Rollers and idlers of a tracked robot have axles whose 36 mm ends lie in open-ended seats, 36.4 mm wide with a round bottom, cut in S355 plates. The axle's end stops 1 to 3 mm below the plate's outer face. An M16 bolt of class 10.9, 24 mm across flats, screws into it and is tightened to 110 kN; something must pass that force to the plate round the seat. The plate's lower edge is 27 mm from the axle's centre. Mud and water are constant, and we use 900 a year.

An ordinary M16 washer is 30 mm across and would drop into the 36.4 mm seat. This one is 50 mm across, which reaches past the seat on both sides and round its closed end, and still stays 2 mm inside the plate's lower edge.

Outside the seat about 620 mm² of plate is left under it: 110,000 / 620 = 177 MPa, which S355 bears.

The washer itself works as a bridge, because the bolt's head presses on the part that has nothing beneath it. At 10 mm thick I estimate about 700 MPa of bending, still to be tested. Mild steel would dish and lose the preload, so it is cut from 450 HB wear plate. The plain ring with a 17.5 mm hole comes straight off the laser, with no machining in hard plate.

The model, in OpenSCAD:

```openscad
// Axle washer.

$fn = 96;

axle_clear = 17.5;  // clearance hole, M16
axle_washer = [50, axle_clear, 10];  // outer diameter, inner diameter, thickness
eps = 0.01;

module ring_plate(outer_d, inner_d, t) {
    difference() {
        cylinder(d = outer_d, h = t);
        translate([0, 0, -eps])
            cylinder(d = inner_d, h = t + 2 * eps);
    }
}

ring_plate(axle_washer[0], axle_washer[1], axle_washer[2]);
```
